A pipe turns inside a nut on a pool cleaner. This part keeps the nut on the pipe and takes thrust when the pipe is pushed inward. The datum is the inner wall of a groove in the pipe, positive toward the pipe's free end.

- Groove: 34.6 mm across, 2.1 mm wide. The pipe is 36 mm across on both sides.
- The nut's face lies at −0.2 mm and its bushing's end at −0.4 mm. The nut turns against this part.
- A sleeve with a 43.1 mm bore goes over it afterwards; the sleeve's webs come down to +2 mm.
- It must go on after the nut, by hand.
- Push: 15 N in use, up to 100 N while a wheel is snapped onto the pipe.
- Wet with pool water, no grease.
- 20,000 a year.

The nut is already on the pipe and the groove is deeper than the pipe on either side, so the ring has to come on sideways. That makes it an open ring. Its mouth is 31 mm wide and springs open 3.6 mm to pass the groove.

Acetal suits both jobs: it springs, and it slides against the nut in water without grease. An injection mould makes the ring flat in one half. It is gated at the back, so no weld line crosses the part that bends most.

The bore is 34.7 mm and the thickness 2 mm, to suit the groove and the sleeve's webs. The outside is 42.6 mm, so the sleeve leaves it 0.25 mm a side and it can't spring off.

The ring covers about 233° and catches 0.65 mm of the groove's wall. That gives about 47 mm², or 2 MPa at 100 N.

The model, in build123d:

```python
"""C-ring."""

from build123d import *

CLIP_GROOVE_D = 34.6
CLIP_T = 2
CLIP_D = 42.6
CLIP_GAP = 31
d = CLIP_D
bore = CLIP_GROOVE_D + 0.1
gap = CLIP_GAP
height = CLIP_T

with BuildPart() as ring:
    with BuildSketch() as plan:
        Circle(d / 2)
        Circle(bore / 2, mode=Mode.SUBTRACT)
        Rectangle(d, gap, align=(Align.MIN, Align.CENTER), mode=Mode.SUBTRACT)
        fillet(plan.vertices().filter_by(lambda p: p.X > 0), 0.8)
    extrude(amount=height)

result = ring.part
```
